One piece closes the back of a rotary indexer's body, holds the spindle's rear bearing and an oil seal, and is the cylinder of the hydraulic clamp. Ahead of the body's rear face it enters a 130 mm bore, 31 mm deep, and takes an 85 mm bearing at 2 to 19 mm, 4 mm of cage room and a 60 × 75 × 8 mm seal; behind that face, a ring piston with a 149.9 mm head and 114.9 mm tail rests with its tail end 1 mm inside the face and its head starting at 9.5 mm, and a cover with a 173 mm register pinches a thin disc at 18.5 mm. Oil at 40 bar, at most 56, enters from the body at 73 mm radius, 60° from the crown, where air leaves at the same radius, each through an O-ring sunk in the body's face; the bearing carries 1.2 kN, gear oil lies in front, coolant outside, and 400 are made a year.

C45 steel, turned and drilled. Spigot, bearing seat and both piston bores are ground in one holding, so the rear bearing lines up with the body and the piston runs on the same axis.

- **Spigot:** 129.98 mm, with a groove 2.5 mm deep that squeezes a 3.1 mm O-ring.
- **Bearing seat:** 84.98 mm, a press fit, against a shoulder 19 mm in.
- **Cylinder:** bores of 150 and 115 mm. A ledge 1 mm inside the body's face stops the piston, and the floor lies 1.5 mm short of its head, so oil reaches the whole ring at once.
- **Ports:** two 3 mm holes through the floor, one at the crown to let air out.
- **Flange:** at 56 bar the oil pushes with 5.6 × π(75² − 57.5²) = 40.8 kN. Twelve holes let M6 screws tie cover and carrier to the body, at 3.4 kN each.
- **Removal:** two M6 jacking threads push the carrier off its spigot.

The part in FreeCAD (millimetres):

```python
"""Bearing carrier. z runs to the rear, with the body's rear face at 145; the crown is toward -y."""

import math

import FreeCAD as App
import Part
from FreeCAD import Vector

FIT = 0.02
GRIP = 0.02
CLEAR = {3: 3.4, 4: 4.5, 5: 5.5, 6: 6.6, 8: 9}


def holes(z, places, d, depth):
    """Like holes under a plane. Tapped ones are drawn at the major diameter."""
    return [Part.makeCylinder(d / 2, depth, Vector(x, y, z - depth)) for x, y in places]


def polar(r, angle):
    return r * math.cos(math.radians(angle)), r * math.sin(math.radians(angle))


def ring(d, count, start=0.0):
    return [polar(d / 2, start + 360 * k / count) for k in range(count)]


def chamfered(profile):
    """The corners of a profile; a third number breaks its corner by so much."""
    points = []
    for k, (r, z, *edge) in enumerate(profile):
        corner = Vector(r, 0, z)
        if edge:
            for p in (profile[k - 1], profile[(k + 1) % len(profile)]):
                side = Vector(p[0], 0, p[1]) - corner
                points.append(corner + side.normalize() * edge[0])
        else:
            points.append(corner)
    return points


REAR_BEARING, REAR_BEARING_AT = (60, 85, 17), 126  # 32912, packed with grease; class 6X keeps its width within 0.1
REAR_CAGE_ROOM = 4  # DIN 5418: between its cup and the inner seal
INNER_SEAL = (60, 75, 8)
DISC_AT = 164.1
REAR_CUP_R = (REAR_BEARING[1] - GRIP) / 2
BODY_BACK = 145
SPIGOT_R = 65
PORT_R, PORT_ANGLES, PORT_D = 73, (-30, -90), 3  # the clamp's oil comes in at the side of its cylinder; air leaves at the crown
PORTS = [polar(PORT_R, angle) for angle in PORT_ANGLES]
DISC_GAP = 0.1
SPRING_DISC_T = 0.5  # pinched at its rim, it takes the torque on the piston's side without play
CARRIER_AT = REAR_BEARING_AT - REAR_CAGE_ROOM - INNER_SEAL[2]
CARRIER_R = 88.5
CARRIER_FACE = DISC_AT - DISC_GAP - SPRING_DISC_T
REGISTER_R, REGISTER_AT = 86.5, 160
PISTON_SEAT = 144
CYLINDER_FLOOR = 153
PISTON_R = 75
TAIL_R = 57.5
REGISTER_PLAY = 0.08
COVER_CIRCLE = 162
COVER_SCREWS = 12
GROOVE_W = 4
COVER_RING = ring(COVER_CIRCLE, COVER_SCREWS, 180 / COVER_SCREWS)
CARRIER_SPIGOT_R, INNER_SEAL_END = SPIGOT_R - FIT / 2, CARRIER_AT + INNER_SEAL[2]
CARRIER_GROOVE = [
    (CARRIER_SPIGOT_R, 121),
    (SPIGOT_R - 2.5, 121),
    (SPIGOT_R - 2.5, 121 + GROOVE_W),
    (CARRIER_SPIGOT_R, 121 + GROOVE_W),
]
CARRIER = [
    (INNER_SEAL[1] / 2, CARRIER_AT, 1),
    (CARRIER_SPIGOT_R, CARRIER_AT, 1.5),
    *CARRIER_GROOVE,
    (CARRIER_SPIGOT_R, BODY_BACK),
    (CARRIER_R, BODY_BACK, 0.5),
    (CARRIER_R, REGISTER_AT - 0.5, 0.3),
    (REGISTER_R - REGISTER_PLAY, REGISTER_AT - 0.5),
    (REGISTER_R - REGISTER_PLAY, CARRIER_FACE, 0.5),
    (PISTON_R, CARRIER_FACE, 1),
    (PISTON_R, CYLINDER_FLOOR),
    (TAIL_R, CYLINDER_FLOOR, 1),
    (TAIL_R, PISTON_SEAT),
    (REAR_CUP_R, PISTON_SEAT, 0.5),
    (REAR_CUP_R, REAR_BEARING_AT),
    (39.5, REAR_BEARING_AT),
    (39.5, INNER_SEAL_END),
    (INNER_SEAL[1] / 2, INNER_SEAL_END),
]
CARRIER_HOLES = holes(CARRIER_FACE, COVER_RING, CLEAR[6], CARRIER_FACE - BODY_BACK)
JACKING_TAPS = holes(CARRIER_FACE, ring(COVER_CIRCLE, 2), 6, CARRIER_FACE - BODY_BACK)
CYLINDER_PORTS = holes(CYLINDER_FLOOR, PORTS, PORT_D, CYLINDER_FLOOR - BODY_BACK)

points = chamfered(CARRIER)
section = Part.Face(Part.makePolygon(points + points[:1]))
part = section.revolve(Vector(0, 0, 0), Vector(0, 0, 1), 360)
part = part.cut(CARRIER_HOLES + JACKING_TAPS + CYLINDER_PORTS)

result = part
Part.show(result)
```
